Two of the three lenses on a small camera drone's face are for show: no camera sits behind them, but they should pass for real ones. Each fills a 7.1 mm round opening in a plastic wall 1.1 mm thick. It is fitted from inside the pod, and there is at least 2 mm of free depth behind the wall. In front, a recess runs 3.4 mm from the wall to the outer face of the trim; stay inside it, so that the lens isn't scratched when the drone lies on its nose. The next opening's centre is 13 mm away. Behind the wall the pod's side is nearer: at the wall's inner face it comes to 3.75 mm from the opening's centre, and from there it slopes outward toward the back at about 45 degrees. It must not fall out or be pushed in by a finger. Quantity: 400,000 a year.

Dark tinted acrylic gives the gloss and depth of a real lens and moulds with a polished surface, so it needs no coating.

The body is 6.94 mm across, an easy fit in the opening. Behind the wall a flange of 7.64 mm, 1 mm thick, stops the lens from coming out forward and gives the glue a seat. Its front edge has a chamfer of 0.15 mm. A square edge would run 0.07 mm into the pod's side, at 3.82 mm from the centre against 3.75 mm, and the body's play of 0.08 mm in the opening would barely take that up. With the chamfer the flange's face ends at 3.67 mm, which leaves 0.08 mm to the side, as much as the lens can shift. A flat ring 0.12 mm wide still bears on the wall round the opening, and glue fills the chamfer. The glue alone resists a finger's push from the front.

The front is a dome of 9 mm radius that rises 0.7 mm from the wall's outer face. Its top stays 2.7 mm inside the trim, out of reach of a table.

The back is hollowed to follow the dome, with a wall of 1.2 mm. A solid plug would sink as it cooled and spoil the reflection. The gate is on the flange, where it can't be seen.

The model, in FreeCAD:

```python
"""Dummy lens. A dark dome with no camera behind it. z = 0 is the inner face of the wall that it sits in, and z points out of the pod."""

import math

import FreeCAD as App
import Part
from FreeCAD import Vector

WALL = 1.2                      # thickness of the dome
POD_CEILING = 4.3
LENS_D = 7
LENS_FLOOR = 5.4


def radius_arc(start, end, radius):
    """Short arc in the XZ plane. It bulges to the left of start -> end, or to the right if the radius is negative."""
    chord = end - start
    sagitta = abs(radius) - math.sqrt(radius**2 - (chord.Length / 2)**2)
    side = Vector(-chord.z, 0, chord.x).normalize() * math.copysign(sagitta, radius)
    return Part.Arc(start, (start + end) * 0.5 + side, end).toShape()


r, edge = LENS_D / 2 - 0.03, LENS_FLOOR - POD_CEILING
dome_top = Vector(0.3, 0, edge + 0.7)
dome_under = Vector(0.3, 0, edge + 0.7 - WALL)
inner_rim = Vector(r - 1, 0, 0.2)
outer_rim = Vector(r, 0, edge)

profile = Part.Wire([
    Part.makePolygon([dome_top, Vector(0, 0, edge + 0.7), Vector(0, 0, edge + 0.7 - WALL), dome_under]),
    radius_arc(dome_under, inner_rim, 9 - WALL),
    Part.makePolygon([
        inner_rim,
        Vector(r - 0.9, 0, -1),
        Vector(r + 0.35, 0, -1),
        Vector(r + 0.35, 0, -0.15),
        Vector(r + 0.2, 0, 0),      # the flange's chamfer clears the pod's side
        Vector(r, 0, 0),
        outer_rim,
    ]),
    radius_arc(outer_rim, dome_top, -9),
])
window = Part.Face(profile).revolve(Vector(0, 0, 0), Vector(0, 0, 1), 360)

result = window
Part.show(result)
```
